We need the plate that squeezes a friction ring in a torque limiter. On one side lies the ring, 127 mm outside and 64.1 mm in the bore. On the other, the rim of a disc spring, 120.6 mm across, pushes with up to 9.5 kN.

The plate slides on a 63.5 mm hub seat but must turn with it, and it carries 145 N m either way. The seat has three slots 10 mm wide at 120 degrees, with floors 28.5, 28.5 and 26 mm from the axis. They keep their full width up to 46.5 mm from the hub's rear face. Depending on the sprocket, the plate's friction side lies 25.4 to 41.3 mm from that same face. To get there it passes over a 57.15 mm thread, through which only the deep slot continues. The chain leaves 140 mm diameter. The yearly need is 5,000.

The tight case is the highest position, where only 46.5 − 41.3 = 5.2 mm of the plate is still in the slots. Three lugs, 9.85 mm wide, stand in the 63.8 mm bore. Two end 28.7 mm from the axis, which also clears the thread, and the long one ends at 26.2 mm. Counting 2.65 mm of flank depth on each, 145 N m at 30 mm radius is 4.8 kN on 41 mm², or 117 MPa. C45 takes that.

The plate is flat with one outline all through, so I cut it from 8 mm stock and broach the lugs. Grinding the friction face brings it to 7.9 mm. That thickness also spreads the spring's push, which arrives near the rim, over the friction ring. The outside matches the ring at 127 mm, with edges broken by 0.3 mm.

CAD program (OpenSCAD, mm):

```openscad
// Pressure plate. z = 0 is its friction side, which lies 25.4 to 41.3 from the hub's rear face.

$fn = 192;

OUTER_D = 127;
EDGE = 0.3;               // broken edges
SLOTS = 3;
SLOT_ANGLE = 180;         // of the deep (lock) slot, from +x
SLOT_FLOOR = 28.5;        // from the axis: level with the crests
LOCK_FLOOR = 26;
LUG_W = 9.85;
LUG_CLEAR = 0.2;          // over the floors
SLIDE_D = 63.8;           // bore, slides on the seat
PLATE_T = 7.9;            // 8 mm plate, its friction face ground
eps = 0.01;

// The bore with its three lugs.
module lugged_bore() {
    difference() {
        circle(d = SLIDE_D);
        for (lug = [[SLOT_FLOOR, SLOTS], [LOCK_FLOOR, 1]])
            for (i = [0 : lug[1] - 1])
                rotate(SLOT_ANGLE + i * 360 / lug[1])
                    translate([lug[0] + LUG_CLEAR, -LUG_W / 2])
                        square([SLIDE_D / 2, LUG_W]);
    }
}

module plate() {
    difference() {
        hull() {
            cylinder(d = OUTER_D - 2 * EDGE, h = PLATE_T);
            translate([0, 0, EDGE])
                cylinder(d = OUTER_D, h = PLATE_T - 2 * EDGE);
        }
        translate([0, 0, -eps])
            linear_extrude(PLATE_T + 2 * eps)
                lugged_bore();
    }
}

plate();
```
